At the tail of a quadcopter, a cradle 23 mm wide holds a small satellite receiver and tilts by hand. One of these parts on each side carries it from a round post, 5 mm in diameter, which stands 14 mm from the craft's centre plane in a space 21.5 mm high. The cradle's pivot is 15.3 mm behind the post and 5 mm above the deck, with an M2.5 × 8 screw that needs 4 mm of thread in the cradle. Friction must hold the cradle at any angle between 35° tail up and 105° tail down, with a soft stop at both ends. Level, the cradle reaches 4 mm ahead of the pivot. An aerial tube 3 mm across also needs a place. The load is a few grams, shaken by the motors. The same part should serve left and right; 3,000 a year are wanted.

Friction and soft stops both call for an elastic material, so I mould the bracket in TPU. Its sleeve is 10 mm high with a 4.7 mm bore. It grips the 5 mm post by 0.3 mm and needs no screw, and a lead-in at each end helps it on.

From the sleeve an ear, 4 mm thick, runs back along the cradle's side. The pivot screw passes through a 2.7 mm hole and squeezes the ear against the cradle, which gives the friction. How well it holds under vibration must be tested.

A shoulder turns in ahead of the cradle, 5.3 mm from the pivot. Level, the cradle clears it by 1.3 mm; at each end of the tilt it presses into it. A 3 mm hole through the shoulder takes the aerial tube and cores out the thickest spot.

The shape is the same above and below mid-height. Turned over, it fits the other side, so one mould, parted there with 0.6° of draft, makes both. The pivot hole lies across the draw: a side pin forms it and is pulled before the mould opens.

The model, in OpenSCAD:

```openscad
// Tail bracket.
// A sleeve for a tail standoff, with an ear toward +x and a shoulder that stops the cradle. Turned over, it serves the other side.
// The post's axis is z, and z = 0 is mid-height, 5 mm above the deck.

$fn = 96;
eps = 0.01;

m25_clear = 2.7;
lead_in = 0.4;
draft_angle = 0.6;  // the TPU pieces are moulded, as the shop's printer takes no TPU
rail_y = 14;  // from the craft's centre plane to the post's axis
tail_standoff_d = 5;
sleeve_af = 8;
sleeve_h = 10;
sleeve_grip = 0.3;
aerial_socket = [6.3, -2.3];  // cores out the shoulder and takes an aerial tube
aerial_socket_d = 3;
pivot_back = 15.3;
cradle_w = 23;
ear_t = 4;
ear_end = 4.8;
shoulder_gap = 5.3;
shoulder_w = 4.5;

a = sleeve_af / 2;
c = sleeve_af / 2 * tan(22.5);
inner = cradle_w / 2 - rail_y;
end = pivot_back + ear_end;
stop = pivot_back - shoulder_gap;

plan = [
    [-a, -c], [-c, -a], [c, -a],
    [c + shoulder_w - inner - a, inner - shoulder_w], [stop, inner - shoulder_w], [stop, inner],
    [end, inner], [end, inner + ear_t], [stop + 0.5, inner + ear_t],
    [stop - 1, a - 0.5], [c + 1, a - 0.5], [c, a], [-c, a], [-a, c]
];

// The inward normal of the side from p to q, for counterclockwise corners.
function inward(p, q) = [p.y - q.y, q.x - p.x] / norm(q - p);

// The corners with every side moved inward by d.
function inset(corners, d) = let (n = len(corners)) [
    for (i = [0 : n - 1])
        let (
            u = inward(corners[(i + n - 1) % n], corners[i]),
            v = inward(corners[i], corners[(i + 1) % n])
        )
        corners[i] + d * (u + v) / (1 + u * v)
];

// A moulded wall: the profile at z = 0, narrowing by the angle toward both ends.
module drafted(profile, h, angle = draft_angle) {
    n = len(profile);
    tip = inset(profile, h / 2 * tan(angle));
    polyhedron(
        points = [
            for (p = tip) [p.x, p.y, -h / 2],
            for (p = profile) [p.x, p.y, 0],
            for (p = tip) [p.x, p.y, h / 2]
        ],
        faces = [
            [for (i = [0 : n - 1]) i],
            [for (i = [n - 1 : -1 : 0]) 2 * n + i],
            for (k = [0, n], i = [0 : n - 1])
                let (j = (i + 1) % n) [k + i, k + n + i, k + n + j],
            for (k = [0, n], i = [0 : n - 1])
                let (j = (i + 1) % n) [k + i, k + n + j, k + j]
        ],
        convexity = 6
    );
}

// Bevels the upper corner of the ear's end.
module ear_bevel() {
    rise = sleeve_h / 2 - 1;
    rotate([90, 0, 0])
        linear_extrude(2 * sleeve_af, center = true)
            polygon([
                [end + 3 * eps, 1 - rise * eps],
                [end + 3 * eps, sleeve_h / 2 + rise * eps],
                [end - 3 - 3 * eps, sleeve_h / 2 + rise * eps]
            ]);
}

// The standoff's bore, with a 45 degree lead-in at both ends.
module standoff_bore() {
    r = (tail_standoff_d - sleeve_grip) / 2;
    mouth = tail_standoff_d / 2 + lead_in;
    top = sleeve_h / 2;
    rotate_extrude()
        polygon([
            [0, -top - eps], [mouth + eps, -top - eps], [r, -top + mouth - r],
            [r, top - mouth + r], [mouth + eps, top + eps], [0, top + eps]
        ]);
}

module tail_bracket() {
    difference() {
        drafted(plan, sleeve_h);
        ear_bevel();
        mirror([0, 0, 1]) ear_bevel();
        standoff_bore();
        translate(aerial_socket)
            cylinder(d = aerial_socket_d, h = sleeve_h + 2 * eps, center = true);
        translate([pivot_back, 0, 0])
            rotate([90, 0, 0])
                cylinder(d = m25_clear, h = sleeve_af, center = true);
    }
}

tail_bracket();
```
